- Mounts an IEC frame 90 B14 motor on an electric cylinder's drive and encloses the shaft coupling.
- Motor: pilot 95 diameter, 3 long; four M8 threads, 14 deep, on a 115 mm circle at 45°; shaft 24 x 50; 16 kg, centre of gravity about 120 mm behind its flange; peak torque 16 N·m.
- Drive side (datum face): bore of 70, at least 5 deep; four M8 screws on an 86 x 44 mm rectangle, long side horizontal, arriving from the drive and reaching 14 mm or more past the datum.
- The driven shaft's end lies 2 mm or 16 mm inside the drive, depending on the version, measured from the datum; the motor shaft must not pass the datum.
- Coupling: 55 mm diameter.
- The adapter goes on the motor first.
- Splashes, -20 to +50 °C; 1,000 a year.

Length comes first: with 50 mm between the faces, the 50 mm motor shaft ends level with the datum, at least 2 mm short of the driven shaft.

The motor's screws must be driven from the drive side, before the adapter is mounted. Their heads sink 31 mm into 15 mm counterbores. The 19 mm left under them let an M8 x 30 reach 11 mm into the motor. The drive's four screws end in M8 threads, tapped 17 deep from the datum face. The two patterns pass each other with 7 mm of metal between thread and counterbore.

A spigot of 70, 4 long, and a recess of 95, 4 deep, keep the shafts in line. The 62 mm bore clears the coupling by 3.5 mm all round. A 110 mm square leaves 7 mm outside the counterbores.

The motor's weight gives only about 27 N·m at the datum. A block of 6061-T6, milled and anodised, is ample and needs no casting tool.

The model, in OpenSCAD:

```openscad
/* Induction motor adapter. */

$fn = 192;
eps = 0.01;

FIT = 0.05;  // play of a spigot in its bore
LEAD_IN = 0.5;
COUPLING_BORE = 70;
ADAPTER_SPIGOT_L = 4;
ADAPTER_BOLTS = [for (sx = [1, -1], sy = [1, -1]) [sx * 43, sy * 22]];
ADAPTER_L = 50;
ADAPTER_R = 10;
ADAPTER_BORE = 62;  // bore and recess
ADAPTER_RECESS = 4;
INDUCTION_ADAPTER = 110;
ADAPTER_GRIP = 16;  // the motor screws' heads have 3 more than this under them: 19
M8_D = 8;
M8_CORE = 6.8;
M8_CLEAR = 9;
M8_SEAT = 15;
M8_TAP = 17;
M8_DRILL = 21;
IEC_CIRCLE = 115;
IEC_PILOT = 95;

// Four holes at 45 degrees on a bolt circle.
module on_diagonals(circle) {
    for (angle = [45 : 90 : 315])
        rotate([0, 0, angle]) translate([circle / 2, 0, 0]) children();
}

// Cutter along z that overshoots both ends.
module bore(d, z0, z1) {
    translate([0, 0, z0 - eps]) cylinder(d = d, h = z1 - z0 + 2 * eps);
}

// Height of a 140 degree drill's point.
function drill_point(d) = d / 2 * tan(20);

// Drilled and tapped blind hole, upwards from z = 0.
module tapped() {
    rotate_extrude()
        polygon([
            [0, -eps],
            [M8_D / 2, -eps],
            [M8_D / 2, M8_TAP],
            [M8_CORE / 2, M8_TAP],
            [M8_CORE / 2, M8_DRILL],
            [0, M8_DRILL + drill_point(M8_CORE)]
        ]);
}

module square_outline(side, radius) {
    offset(r = radius) square(side - 2 * radius, center = true);
}

// Spigot below z = 0, chamfered at its end.
module spigot(d) {
    r = (d - FIT) / 2;
    rotate_extrude()
        polygon([
            [0, -ADAPTER_SPIGOT_L],
            [r - LEAD_IN, -ADAPTER_SPIGOT_L],
            [r, -ADAPTER_SPIGOT_L + LEAD_IN],
            [r, 1],
            [0, 1]
        ]);
}

// Recess down from z, with a lead-in chamfer at its mouth.
module recess(d, z, depth) {
    rotate_extrude()
        polygon([
            [0, z - depth],
            [d / 2, z - depth],
            [d / 2, z - LEAD_IN],
            [d / 2 + LEAD_IN + eps, z + eps],
            [0, z + eps]
        ]);
}

module adapter_blank(side, pilot) {
    difference() {
        union() {
            linear_extrude(ADAPTER_L) square_outline(side, ADAPTER_R);
            spigot(COUPLING_BORE);
        }
        bore(ADAPTER_BORE, -ADAPTER_SPIGOT_L, ADAPTER_L);
        recess(pilot, ADAPTER_L, ADAPTER_RECESS);
    }
}

module adapter() {
    difference() {
        adapter_blank(INDUCTION_ADAPTER, IEC_PILOT);
        for (at = ADAPTER_BOLTS) translate(at) tapped();
        on_diagonals(IEC_CIRCLE) {
            bore(M8_CLEAR, 0, ADAPTER_L);
            translate([0, 0, -eps])
                cylinder(d = M8_SEAT, h = ADAPTER_L - ADAPTER_GRIP - 3 + eps);
        }
    }
}

adapter();
```
